Three of these gears share the load in the slow stage of a robot joint reducer, 1,500 a year in all.

The gear runs between a 26-tooth sun and a fixed ring of 100 teeth, module 0.5, 20 degrees, at 15.75 mm from the main axis. Sun and ring teeth are each thinned by 0.025 mm. Inside it a needle cage, 4 x 7 x 7, rolls directly on the bore. Endwise it has 7.5 mm between two steel faces, less a 0.2 mm washer at each end; the washers are 10 mm across.

At peak, each mesh pushes with 317 N and the bearing takes 635 N. The gear turns at up to 460 rpm on its pin, in grease, both ways. Play from this stage's teeth goes straight to the limb: keep it under 9 minutes of arc at the output.

The centre distance fixes 37 teeth: (26 + 37) × 0.25 = 15.75 mm.

Needles run on the bore and the flanks are small, so I use 16MnCr5, turned, hobbed, case hardened, then ground in the bore and on the faces. A 7 mm width leaves 0.1 mm of end float between the washers. Tooth bending is about 317 / (7 × 0.5) × 3, near 270 MPa.

Play decides the tooth thickness. Thinned by 0.025 mm like its partners, the gear would give 0.05 / 15.75 rad, or 10.9 minutes. I take off only 0.010 mm, which gives 7.6.

The 7 mm bore leaves 5.1 mm of steel under the tooth roots, so the rim is stiff and needs no web. The case has to stay thin, or these teeth harden right through. That is less depth than a needle race usually gets, so the bore's life needs a test.

CAD program (build123d, mm):

```python
"""Second planet."""

import math
from build123d import *

MODULE = 0.5
PRESSURE_ANGLE = 20
PLANET_TEETH = 37
BACKLASH = 0.025  # off every tooth of the sun and the ring that this gear meets
SECOND_BACKLASH = 0.01  # off every tooth of the second planets, whose play reaches the output undivided
SECOND_WIDTH = 7
PLANET_TIP_D = MODULE * (PLANET_TEETH + 2)
EDGE = 0.3  # lead-in and broken edge
PLANET_BEARING = (4, 10, 3, 6, 8, 1.6, 7)  # ball bearing MR104 of the fast stage's planets; only its 4 mm bore counts here, as the pin's size
PIN_D, PLANET_SEAT_D, FIRST_WIDTH = PLANET_BEARING[:3]  # pins h5; the other two sizes are not used here
NEEDLE_D = 1.5
RACE_D = PIN_D + 2 * NEEDLE_D  # G6; its case, as thin as the teeth need, is five times as deep as the needles' greatest shear
UP = (0, 0, 1)


def polar(radius, angle):
    return (radius * math.cos(math.radians(angle)), radius * math.sin(math.radians(angle)))


def half_section(*corners):
    """The half section of a turned piece, from corners (diameter, height), (diameter, height, chamfer) or (diameter, height, radius, "round")."""
    with BuildSketch(Plane.XZ) as section:
        Polygon(*[(c[0] / 2, c[1]) for c in corners], align=None)
        for d, z, size, *rounded in (c for c in corners if len(c) > 2):
            corner = section.vertices().sort_by_distance((d / 2, z, 0))[0]
            if rounded:
                fillet(corner, size)
            else:
                chamfer(corner, size)
    return section.sketch


def involute_outline(teeth, thicker, tip_d, root_d):
    """Involute spur teeth with round roots, one tooth centred on +x. thicker is added to each tooth at the pitch circle."""
    pitch = MODULE * teeth / 2
    base = pitch * math.cos(math.radians(PRESSURE_ANGLE))
    tip, root = tip_d / 2, root_d / 2
    foot = max(base, pitch - MODULE, root)

    def involute(radius):
        angle = math.acos(min(base / radius, 1))
        return math.tan(angle) - angle

    def half_angle(radius):
        return math.degrees((math.pi * MODULE / 2 + thicker) / (2 * pitch) + involute(pitch) - involute(radius))

    radii = (foot, 0.6 * foot + 0.4 * tip, tip)  # one arc follows the involute within 0.006
    step = 360 / teeth
    with BuildLine(mode=Mode.PRIVATE) as tooth:
        ThreePointArc(*[polar(r, -half_angle(r)) for r in radii])
        ThreePointArc(polar(tip, -half_angle(tip)), (tip, 0), polar(tip, half_angle(tip)))
        ThreePointArc(*[polar(r, half_angle(r)) for r in reversed(radii)])
        ThreePointArc(polar(foot, half_angle(foot)), polar(root, step / 2), polar(foot, step - half_angle(foot)))
    return Face(Wire([edge.rotate(Axis.Z, k * step) for k in range(teeth) for edge in tooth.edges()]))


def gear_outline(teeth, backlash=BACKLASH):
    return involute_outline(teeth, -backlash, MODULE * (teeth + 2), MODULE * (teeth - 2.5))


width = SECOND_WIDTH
bore = RACE_D
backlash = SECOND_BACKLASH

with BuildPart() as gear:
    revolve(half_section((bore, 0, EDGE), (PLANET_TIP_D, 0, EDGE), (PLANET_TIP_D, width, EDGE), (bore, width, EDGE)), Axis.Z)
    extrude(gear_outline(PLANET_TEETH, backlash), width, UP, mode=Mode.INTERSECT)

result = gear.part
```
